- One of four splayed landing legs of a 37 kg drone; a hopper also hangs on it.
- Datum: the skid's axis; distances run up the leg, which leans 23 degrees from vertical.
- Skid: a 20 mm tube, so its surface is at 10. The clamp there has a 20 mm bed up to 46 and an M3 bolt at 36, in the plane of the lean.
- A cross brace clamps on at 156, also with a 20 mm bed.
- Hopper clamp: 20.3 mm bore from 436 to 478, with an M4 bolt at 448, fore and aft. It is slid on from below.
- Body socket: 20.1 mm bore, stop at 739, M4 bolt at 716, fore and aft.
- Hard landing: 272 N upward at the skid.
- Wet fertiliser dust. Annual need: 12,000.

The fittings set the outside at 20 mm and the length at 739 - 10 = 729 mm. What remains is the wall and the material.

The brace ties opposite legs together, so on landing the part below it bends as a cantilever. The lever there is 156 x sin 23° = 61 mm, which gives 272 x 0.061 = 16.6 N m. A 1.5 mm wall has a section modulus of 375 mm³, so the stress is 44 MPa. Even if two legs take the whole landing it is 88 MPa, well inside aluminium 6061-T6. The leg weighs about 170 g; the same tube in steel would weigh nearly three times that.

The surface stays plain from end to end, because the hopper clamp must slide up it. Two 4.5 mm holes and one 3.4 mm hole go right through, drilled in a jig after sawing. The M3 hole lies in the most stressed fibres, but close to the skid, where the bending is small. Anodising protects the tube from fertiliser.

The model, in CadQuery:

```python
"""Leg. Z runs up it from its lower end, which is 10 above the skid's axis; X lies in the plane of the lean, Y fore and aft."""

import math
import cadquery as cq

M3_CLEAR = 3.4
M4_CLEAR = 4.5
TUB_Z = 705
SKID_Z = 18
SPLAY = 23
LEG_D = 20
LEG_WALL = 1.5
MOUNT_STATION = 478
MOUNT_BOLT = 30
FLOOR_STATION = (TUB_Z - SKID_Z) / math.cos(math.radians(SPLAY))
LEG_FROM, LEG_TO = LEG_D / 2, 739
SOCKET_BOLT = 30
TEE_CROSS_BOLT = 36

LEG_BOLTS = (FLOOR_STATION - SOCKET_BOLT, MOUNT_STATION - MOUNT_BOLT)

leg = (
    cq.Workplane("XY")
    .circle(LEG_D / 2)
    .circle(LEG_D / 2 - LEG_WALL)
    .extrude(LEG_TO - LEG_FROM)
)

leg_bolts = (
    cq.Workplane("XZ")
    .pushPoints([(0, station - LEG_FROM) for station in LEG_BOLTS])
    .circle(M4_CLEAR / 2)
    .extrude(LEG_D, both=True)
)
tee_bolt = (
    cq.Workplane("YZ")
    .center(0, TEE_CROSS_BOLT - LEG_FROM)
    .circle(M3_CLEAR / 2)
    .extrude(LEG_D, both=True)
)

result = leg.cut(leg_bolts).cut(tee_bolt)
```
